A vacuum pump blows its exhaust through this connector into a hose that the user clamps on.

Interfaces, measured outward from its seat on an aluminium scroll:
- Seat: M24 × 1.5 thread, 13 mm deep, with an O-ring groove in the face from 26.8 to 31.6 mm diameter.
- A plastic cowl surrounds it, its skin ending at about 11 mm, with a 39 mm hole. The connector goes in after the cowl and comes out before it at each seal change, with an ordinary spanner.
- Outer end: ISO 2861 KF25, 40 mm across, rim 3 mm, back sloped at 15°, centring recess 26.2 × 2.5 mm.
- Clamp and fingers need at least 25 mm between cowl and end face.
- The end face may stand at most 55 mm from the seat.
- Gas: air, water vapour and mild solvents, warm.
- 3,000 a year.

Wet solvent vapour passes through and the thread is undone at each seal change, so the connector is turned from 304 stainless steel.

The KF25 rim is wider than the cowl's hole, so the rim stays outside and everything behind it must pass. A 32 mm hexagon is 37 mm over its corners and goes through the 39 mm hole. Its underside also covers the 31.6 mm groove, by 0.2 mm at the flats, so it needs no separate collar.

The hexagon is 26 mm long. That brings 15 mm of it outside the cowl for the spanner. An 18 mm neck and rim follow, which puts the end face at 44 mm, 33 mm clear of the cowl.

The shank is 11 mm long and ends short of the thread's bottom, so the hexagon always seats on the O-ring. A relief, 22 mm across, clears the thread's end. The 19 mm bore leaves 1.5 mm of wall there.

The model, in FreeCAD:

```python
"""Exhaust flange."""

from math import cos, radians, sin, tan

import FreeCAD as App
import Part
from FreeCAD import Vector

KF_D, KF_RIM, KF_TAPER, KF_RECESS_D, KF_RECESS, KF_NECK_D = 40, 3, 15, 26.2, 2.5, 27
PORT_M = 24
PORT_L = 11
PORT_BORE = 19
PORT_AF = 32
NECK_L = 18
RELIEF_D = 22
RELIEF_L = 3
EXHAUST_L = 44


def spin(outline):
    """Revolves (r, z) about z."""
    points = [Vector(r, 0, z) for r, z in outline]
    section = Part.Face(Part.makePolygon(points + points[:1]))
    return section.revolve(Vector(0, 0, 0), Vector(0, 0, 1), 360)


PORT_SHANK = [(PORT_M / 2 - 1, -PORT_L), (PORT_M / 2, 1 - PORT_L), (PORT_M / 2, -RELIEF_L), (RELIEF_D / 2, -RELIEF_L), (RELIEF_D / 2, 0)]


def hexagon(af, height):
    """A hexagon that bears on its whole underside, with its upper corners chamfered."""
    r = af / 2 / cos(radians(30))
    points = [Vector(r * cos(radians(60 * i)), r * sin(radians(60 * i)), 0) for i in range(6)]
    prism = Part.Face(Part.makePolygon(points + points[:1])).extrude(Vector(0, 0, height))
    return prism.common(spin([(0, 0), (0.6 * af, 0), (0.6 * af, height - 0.06 * af), (0.48 * af, height), (0, height)]))


length = EXHAUST_L

back = length - KF_RIM - (KF_D - KF_NECK_D) / 2 * tan(radians(KF_TAPER))
part = spin([(0, -PORT_L), *PORT_SHANK, (KF_NECK_D / 2, 0), (KF_NECK_D / 2, back), (KF_D / 2, length - KF_RIM), (KF_D / 2, length), (0, length)])
part = part.fuse(hexagon(PORT_AF, length - NECK_L)).removeSplitter()
part = part.cut(Part.makeCylinder(KF_RECESS_D / 2, KF_RECESS, Vector(0, 0, length - KF_RECESS)))
part = part.cut(Part.makeCylinder(PORT_BORE / 2, length + PORT_L, Vector(0, 0, -PORT_L)))

result = part
Part.show(result)
```
